The top of an indoor transformer case, 2,000 a year, needs a lid that sheds dripping water, lets warm air out at front and rear, and comes off with hand tools so that the unit can be hoisted. Taking the floor and the plan centre as datum, it rests on ledges at z 684.5 mm along two side panels whose outer faces are at x ±254 mm, and M6 screws driven from outside enter threads in those faces at y ±188 mm, z 672 mm. The panels' front and rear flanges end at y ±203 mm; the covers' outer faces lie at y ±204.5 mm up to z 556 mm, then slope inward to an edge at y ±154 mm, z 629 mm, and the lid must not narrow the air's way out past that edge.

Water has to fall clear of the covers, while air leaves just below the lid. A shallow pan does both. It is laser cut from 1.5 mm DC01 steel, bent on four sides and powder coated.

The pan is 416 mm deep, so the inner faces of its front and rear skirts stand at y ±206.5 mm, 2 mm in front of the covers, and drips fall outside them. The skirts are 24 mm high. Their lower edge is 62 mm from the covers' slope, more than the 55 mm between the slope's top edge and the lid, so they do not throttle the outlet.

The side skirts clear the panels by 0.2 mm each and carry the four screws. Their holes are 7.5 mm for M6, which allows for scatter in the bends. Round each hole the outer face is masked from the powder, 16 mm across, so that the screw's head bears on bare steel and earths the lid through the panel; fully coated, the lid could become live in a fault. The corner seams are left open, which saves welding. At about 3 kg the lid can be lifted off by one person.

CAD program (CadQuery, mm):

```python
"""Lid. Origin: the middle of the top face."""

import cadquery as cq

WIDTH, DEPTH, HEIGHT = 508, 406, 686
PANEL_T = 1.5  # sides, covers and lid; steel sheet is bent at an inside radius of its thickness
LID_SKIRT, LID_OVERHANG, LID_PLAY = 24, 5, 0.2
LID_CORNER_GAP = 0.5  # an open seam behind each end of the front and rear skirts
LID_SCREW_Y, LID_SCREW_Z = 188, 672
COVER_HOLE = 7.5  # in covers and lid: wide enough for the scatter of the bends
BOTH = (-1, 1)
LID_W, LID_D = WIDTH + 2 * (LID_PLAY + PANEL_T), DEPTH + 2 * LID_OVERHANG
LID_FLAT_D = LID_D - 4 * PANEL_T


def bent_section(plane, span):
    """Section of the lid's sheet across one span: the top and a skirt at each end."""
    outer, inner = span / 2, span / 2 - PANEL_T
    bend = 2 * PANEL_T  # outside radius
    return (
        cq.Workplane(plane)
        .moveTo(outer, -LID_SKIRT)
        .lineTo(outer, -bend)
        .tangentArcPoint((-bend, bend))
        .lineTo(-outer + bend, 0)
        .tangentArcPoint((-bend, -bend))
        .lineTo(-outer, -LID_SKIRT)
        .lineTo(-inner, -LID_SKIRT)
        .lineTo(-inner, -bend)
        .tangentArcPoint((PANEL_T, PANEL_T))
        .lineTo(outer - bend, -PANEL_T)
        .tangentArcPoint((PANEL_T, -PANEL_T))
        .lineTo(inner, -LID_SKIRT)
        .close()
    )


lid = bent_section("YZ", LID_D).extrude(LID_W / 2, both=True)
lid = lid.cut(
    cq.Workplane("XY", origin=(0, 0, -PANEL_T))
    .rarray(LID_W, 1, 2, 1)
    .box(4 * PANEL_T, LID_FLAT_D, PANEL_T, centered=(True, True, False))
)
lid = lid.union(
    bent_section("XZ", LID_W).extrude(LID_FLAT_D / 2 - LID_CORNER_GAP, both=True)
)
# lower corners of the skirts
lid = (
    lid.faces("<Z")
    .edges()
    .filter(lambda e: e.Length() < 2 * PANEL_T)
    .fillet(PANEL_T)
)
lid = lid.cut(
    cq.Workplane("YZ")
    .pushPoints([(end * LID_SCREW_Y, LID_SCREW_Z - HEIGHT) for end in BOTH])
    .circle(COVER_HOLE / 2)
    .extrude(LID_W / 2, both=True)
)

result = lid
```
